A slip clutch protects the door drive of a serving robot. Between its spring and its lower friction washer goes a pressure piece, which must spread the spring's force and keep rotation away from the spring and the nuts behind it.
- Hub stem: M12 thread with two flats, 10 mm apart. The piece slides along it as the spring settles.
- Friction washer on one face: 12.2 mm inside, 26 mm outside.
- Disc spring on the other: 25 mm outside, touching only with its outer edge, 350 N.
- The clutch slips at 2 N m, half of it through this face.
- Dry, unlubricated; 3,000 a year.

If this washer could turn, it would drag the spring and in time work the nuts loose, and the set torque would be lost. So its bore copies the stem: a 12.3 mm circle with two flats 10.3 mm apart. That is 0.3 mm of play, enough to slide and too little to turn past the flats.

Half the torque, 1 N m, reaches the flats. They are about 6.6 mm long, so each corner takes roughly 1,000 / 6.6 = 150 N, which 3 mm of steel carries easily. The thickness also helps the other job: the spring presses only on a ring at the rim, and a thin washer would dish and load the friction face unevenly.

The outside is 26 mm, the same as the friction washer. It is laser-cut from 304, which stays free of rust without oil, and tumbled so that no burr cuts into the friction washer.

The part in OpenSCAD (millimetres):

```openscad
// Clutch washer. The hub's flats key it, so the crank slips between the two friction washers and nothing turns under the disc spring..

$fn = 96;

hub_flange = 26;
hub_thread = 12;
hub_flats = 10;
thrust_washer = 3;   // the clutch washer's thickness
thrust_play = 0.3;   // its play on the hub

module bore() {
    intersection() {
        circle(d = hub_thread + thrust_play);
        square([hub_flats + thrust_play, hub_flange], center = true);
    }
}

module washer() {
    linear_extrude(height = thrust_washer)
        difference() {
            circle(d = hub_flange);
            bore();
        }
}

washer();
```
